Design the stiffener for the upper corners of a folded bracket; it also carries the screw that limits a swinging arm. Measure from the corner where the bracket's back meets the underside of its top lug. Both are 8 mm plate, with an inside bend radius of 8 mm. One piece goes at each side, flush with the bracket's edges, which are 40 mm from its centreline.

The M8 stop screw runs across the bracket, 17 mm forward of the back and 8 mm below the lug. The arm's tongue meets its tip with about 3.5 kN and swings out to 24 mm from the centreline. The lug is also pulled forward with 5 kN, while the bracket's fixing screws sit 29 mm below it and 20 mm off centre, with heads 16 mm across. The lug is full width for about 42 mm from the back. Wet surroundings; 120 a year.

Two jobs, one flat triangle: 8 mm stainless 304, laser cut, so it welds to plate of its own thickness. Its corner is rounded to 8 mm to sit in the bend.

The leg on the back is 55 mm long, so it runs well past the fixing screws 29 mm down and carries the lug's pull beyond them. The leg under the lug is 42 mm, all of the full width. At 8 mm thick its inner face is 32 mm from the centreline, clear of the tongue at 24 and of the screw heads at 28.

The M8 thread goes through the full 8 mm, one diameter of engagement. 3.5 kN on the screw's 36.6 mm² is 96 MPa. About 12 mm of metal remains between the hole and the sloping edge. The thread is cut after welding, so that heat can't pull it out of place. The tips end in 2 mm flats.

The model, in CadQuery:

```python
"""Stop gusset. The origin is the corner between back and lug; x runs forward and y down.

The MOUNT and STOP values are measured from a datum outside this part; only their differences count here.
"""

import cadquery as cq

M8 = 8
PLATE, PLATE_R = 8, 8
MOUNT_X = -91
MOUNT_DROPS = (88, 442)
GUSSET_X, GUSSET_Z = 42, 55
STOP_X = -66
STOP_DROP = 104


def gusset_outline():
    return [(0, 0), (GUSSET_X, 0), (GUSSET_X, 2), (2, GUSSET_Z), (0, GUSSET_Z)]


STOP_HOLE = (STOP_X - MOUNT_X - PLATE, STOP_DROP - MOUNT_DROPS[0] - PLATE)

gusset = (
    cq.Workplane("XY")
    .polyline(gusset_outline())
    .close()
    .extrude(PLATE)
    .edges("|Z")
    .edges("<(1, 1, 0)")
    .fillet(PLATE_R)
    .faces(">Z")
    .workplane(origin=(0, 0, 0))
    .pushPoints([STOP_HOLE])
    .hole(M8)
)

result = gusset
```
